- Four of these stand round a press pin. At the end of the stroke they stop the pack's sheet if it springs up toward the press; a flat sheet they must not touch.
- Each stands on a plastic slider 3.5 mm thick, 6.2 mm sideways and 6.2 mm up or down from the pin's axis.
- The pocket under the pin is 12 mm across, and the posts stay outside its edge. The pack has 0.4 mm of play to each side.
- At full stroke the slider's face is 6.2 mm from the sheet and 3.3 mm from the hooks that hold the pack.
- Loads are a light touch of film, a few newtons.
- Wiped clean with the pin; dry air.
- 80 a year.

The hooks leave 3.3 mm, so the post stands 3.0 mm high and ends 3.2 mm short of a flat sheet. Its axis is 8.77 mm from the pin's, and the pocket's edge is at 6; a head of 5.4 mm would clear it by 0.07 mm, and only with the pack in the middle. With the pack 0.4 mm to one side, the post's axis is 8.49 mm from the pocket's and such a head would lap the edge by 0.2 mm. So head and rim are 4.6 mm across: that leaves 0.2 mm and still gives the film a broad face to meet.

I turn it from 303 stainless bar, which stands wiping, and tumble it to take off the edges. The neck is 4 mm across, with a rim and a groove below the head.

A shank of 2.05 mm, 3.3 mm long, is pressed into a 2 mm hole in the slider and stays within its thickness. The neck's shoulder sets the height. A groove 0.5 mm wide at the shoulder lets the plastic set into the shank, which is enough for a few newtons and saves a screw.

The part in build123d (millimetres):

```python
"""Post. Its shoulder lies on the slider's face at z = 0; the head points to -z, toward the pack, and the shank to +z."""

from build123d import *

LEAD_IN = 0.3
POST_D = 4.6  # outside the pocket's edge, even with the pack 0.4 to one side
POST_NECK_D = 4
POST_STEPS = (1.1, 0.5, 0.5, 0.9)  # neck, rim, groove, head
POST_SHANK = 2
SHANK_L = 3.3
SHANK_FIT = 0.05
SHANK_GROOVE = (0.5, 0.15)  # width and depth, at the shoulder: the acetal sets into it


def turned(profile):
    """The solid of a (radius, height) outline about Z."""
    with BuildPart() as part:
        with BuildSketch(Plane.XZ):
            Polygon(*profile, align=None)
        revolve(axis=Axis.Z)
    return part.part


def shank_profile(seat):
    radius = (seat + SHANK_FIT) / 2
    return [(radius, 0), (radius, SHANK_L - LEAD_IN), (radius - LEAD_IN / 2, SHANK_L), (0, SHANK_L)]


def post_profile():
    neck, rim, groove, head = (-sum(POST_STEPS[:k + 1]) for k in range(4))
    outer, inner = POST_D / 2, POST_NECK_D / 2
    return [(0, head), (outer, head), (outer, groove), (inner, groove), (inner, rim), (outer, rim), (outer, neck), (inner, neck), (inner, 0)]


profile = post_profile()
seat = POST_SHANK

width, depth = SHANK_GROOVE
with BuildPart() as part:
    add(turned(profile + shank_profile(seat)))
    with BuildSketch(Plane.XZ):
        with Locations(((seat + SHANK_FIT) / 2, width / 2)):
            Rectangle(2 * depth, width)
    revolve(axis=Axis.Z, mode=Mode.SUBTRACT)

result = part.part
```
